Please design the feed nut that moves a grinder's saddle across its bed. The operator turns a steel screw, Tr20 x 4 left-hand; the nut hangs from the saddle and must also limit the travel.

From the screw's axis, the saddle's flat underside is 53 above. Between them lies the bed's deck with an opening 68 wide and 247 long, its corners rounded to 10. The saddle is to travel 197 and stop against the ends of this opening. Below the axis there is free room.

The feed takes up to 500 N in either direction. A metered drop of way oil leaves the saddle right above the axis, 16 in front of the nut's middle. Dust is about, though the saddle and the dust plate behind it cover the opening. From above, the saddle can be drilled only in its trough, which ends 4 in front of the nut's middle. 300 a year.

The opening decides the length: 247 - 197 = 50, so the nut's flat ends are the stops. At 48 wide it has 10 free on each side, and its ends just meet the straight part between the rounded corners: 68 - 2 x 10 = 48.

I mill it from CuSn12 bronze, which runs well on a steel screw with little oil. The load is light: 12.5 turns of thread give pi x 18 x 2 x 12.5 = 1,414 mm², and 500 / 1,414 = 0.35 N/mm².

The block reaches from the saddle down to 18 below the axis, which leaves 8 of bronze under the thread. Two M8 screws from above, 30 apart, hold it. They lie under the trough, in one row with the oil hole, 9 from the front edge. In the worse direction the feed tips the nut about that edge: 500 x 53 / 9 = 2,940 N, or 1,470 N a screw, which M8 holds easily.

A hole of 4 leads the oil down onto the thread.

The part in CadQuery (millimetres):

```python
"""Cross nut."""

import cadquery as cq

SIDES = (-1, 1)
PITCH = 1.25
BED_H = 102
CROSS_Z = 51
SADDLE_GAP = 2
CROSS_NUT_L = 50
CROSS_NUT_W = 48
CROSS_NUT_ROW = -16  # its screws and its oil hole
CROSS_NUT_HOLES = [(s * 15, CROSS_NUT_ROW) for s in SIDES]
FEED_D = 20

CROSS_NUT_TOP = BED_H + SADDLE_GAP - CROSS_Z

nut = (
    cq.Workplane("XY", origin=(0, 0, -18))
    .box(CROSS_NUT_W, CROSS_NUT_L, CROSS_NUT_TOP + 18, centered=(True, True, False))
    .faces("<Z").edges("|Y").fillet(6)
    .faces(">Z").edges("|Y").fillet(0.5)
)

nut = nut.faces("<Y").workplane(origin=(0, 0, 0)).hole(FEED_D)

# What drill and tap take out; the tap drill runs three pitches deeper.
nut = (
    nut.faces(">Z").workplane(origin=(0, 0, 0))
    .pushPoints(CROSS_NUT_HOLES)
    .cboreHole(round(8 - PITCH, 1), 8, 18, depth=18 + 3 * PITCH)
)

nut = (
    nut.faces(">Z").workplane(origin=(0, 0, 0))
    .pushPoints([(0, CROSS_NUT_ROW)])
    .hole(4, CROSS_NUT_TOP)
)

result = nut
```
